We need the rear half of a 415 V contact block, which holds four terminals apart. Its front face, z = 0, seats on a floor 3.5 mm thick, inside a 60.4 bore.

Terminal barrels lie on a 36.5 circle: 18 diameter at 6 o'clock, 16 at the other three quarters, each 24 long behind z = 0. The floor has 23 and 21 holes there. From the front, insulating tongues 0.2 larger in radius than each barrel reach back to z = 0. Each barrel has a flat 1.5 deep on one flank. Two M6 screws enter it from outside, at z = -10.5 and -19. The wire enters from behind, 1.8 nearer the axis than the barrel's centre, in a 7 bore.

Two legs of a cord clamp, 3 by 10, end here at radius 23.5, at 45 and 225 degrees, and bring the cord's twist. A 3.9 screw on the axis pulls forward with 275 N. Plugging in pushes the barrels back. We build 10,000 a year.

Each terminal gets its own insulating cup on a 3 mm flange, rather than a hole in a thick block that would shrink unevenly. The material is flame-retardant nylon with glass, which stays stiff under the central screw. It is injection moulded and opens along the axis.

The cup walls are 1.9 mm. Their rims pass through the floor and surround the tongues from the front half, so the joint is stepped and the leakage path is longer. A flat inside each cup meets the barrel's flat with a few tenths of play, so the barrel can't turn when its screws are tightened. It also points the screws at a window 7.2 mm wide, open to the rear end so that it needs no slide.

The cup's floor, 2.7 mm thick, takes the push of mating. A funnel in it, off centre like the wire bore, gathers the strands. Two sockets, 3.5 by 10.5 mm and 8 mm deep, take the clamp's legs.

The part in FreeCAD (millimetres):

```python
"""Carrier back."""

import math

import FreeCAD as App
import Part
from FreeCAD import Vector

DRAFT = 0.5
WALL = 3
PLAY = 0.3
NOSE_R = 29.9
PITCH_R = 36.5 / 2
PHASE_PIN, EARTH_PIN = 8, 10
PHASES, EARTH = (0, 90, 180), 270
CONTACTS = [*((angle, PHASE_PIN) for angle in PHASES), (EARTH, EARTH_PIN)]
FLOOR_Z = 3.5
CLEAR_R = 2.2
BARREL_OVER = 4
BARREL_L = 24
BARREL_FLAT = 1.5
WIRE_BORE = 7
WIRE_OFFSET = 1.8  # the wire bore lies off centre, which leaves the screws a full diameter of thread
TERMINAL_D = 6
CLAMP_TURN = 45
LEG_R = 23.5
LEG_W = 10
LEG_SOCKET = 8


def post(r, root, tip, draft=DRAFT):
    """A round post, or the core of a hole, that narrows from its root."""
    height = abs(tip - root)
    tip_r = r - height * math.tan(math.radians(draft))
    return Part.makeCone(r, tip_r, height, Vector(0, 0, root), Vector(0, 0, tip - root))


def rectangle(width, height, z, corner=0):
    """A centred rectangular wire at a height; its corners may be rounded."""
    x, y = width / 2, height / 2
    if not corner:
        return Part.makePolygon(
            [Vector(-x, -y, z), Vector(x, -y, z), Vector(x, y, z), Vector(-x, y, z), Vector(-x, -y, z)]
        )
    a, b = x - corner, y - corner
    up = Vector(0, 0, 1)
    return Part.Wire([
        Part.makeLine(Vector(-a, -y, z), Vector(a, -y, z)),
        Part.makeCircle(corner, Vector(a, -b, z), up, 270, 360),
        Part.makeLine(Vector(x, -b, z), Vector(x, b, z)),
        Part.makeCircle(corner, Vector(a, b, z), up, 0, 90),
        Part.makeLine(Vector(a, y, z), Vector(-a, y, z)),
        Part.makeCircle(corner, Vector(-a, b, z), up, 90, 180),
        Part.makeLine(Vector(-x, b, z), Vector(-x, -b, z)),
        Part.makeCircle(corner, Vector(-a, -b, z), up, 180, 270),
    ])


def bar(width, height, root, tip, corner=0, draft=DRAFT):
    """A rectangular post that narrows from its root."""
    inset = abs(tip - root) * math.tan(math.radians(draft))
    return Part.makeLoft([
        rectangle(width, height, root, corner),
        rectangle(width - 2 * inset, height - 2 * inset, tip, corner - inset if corner else 0),
    ], True, True)


def placed(shape, angle, r):
    """A shape moved out to a radius and turned about Z; its X points outward."""
    turn = App.Placement(Vector(0, 0, 0), App.Rotation(Vector(0, 0, 1), angle))
    move = App.Placement(Vector(r, 0, 0), App.Rotation())
    return shape.transformed((turn * move).toMatrix())


def barrel_room(pin):
    """Its flat keys the sleeve, with the screws toward their window."""
    barrel, floor = pin / 2 + BARREL_OVER, -BARREL_L - PLAY
    room = post(barrel + 0.45, FLOOR_Z, floor)
    flat = bar(2 * barrel, 2 * barrel, floor, -WALL)
    return room.cut(flat.translated(Vector(0, 2 * barrel - BARREL_FLAT + 0.2, 0)))


# A flange with an insulating cup round each terminal
end = -BARREL_L - WALL
back = post(NOSE_R, 0, -WALL)

# sockets for the clamp's legs
leg_angles = (CLAMP_TURN, CLAMP_TURN + 180)
socket = bar(WALL + 4, LEG_W + 4, 0, -LEG_SOCKET, 1)
leg = bar(WALL + 0.5, LEG_W + 0.5, -LEG_SOCKET, 0)
for angle in leg_angles:
    back = back.fuse(placed(socket, angle, LEG_R))
back = back.removeSplitter()
for angle in leg_angles:
    back = back.cut(placed(leg, angle, LEG_R))

for angle, pin in CONTACTS:
    cup = pin / 2 + BARREL_OVER + 2.3
    back = back.fuse(placed(post(cup, 0, FLOOR_Z - PLAY), angle, PITCH_R))
    back = back.fuse(placed(post(cup, 0, end), angle, PITCH_R)).removeSplitter()
    back = back.cut(placed(barrel_room(pin), angle, PITCH_R))
    funnel = post(WIRE_BORE / 2 + 1.3, end, -BARREL_L, draft=20)  # funnel for the conductor
    back = back.cut(placed(funnel, angle, PITCH_R - WIRE_OFFSET))
    window = bar(8, TERMINAL_D + 1.2, end, -WALL - 2)  # window for the terminal screws
    back = back.cut(placed(window, angle, PITCH_R + cup))
back = back.cut(post(CLEAR_R, -WALL, 0))

result = back.removeSplitter()
Part.show(result)
```
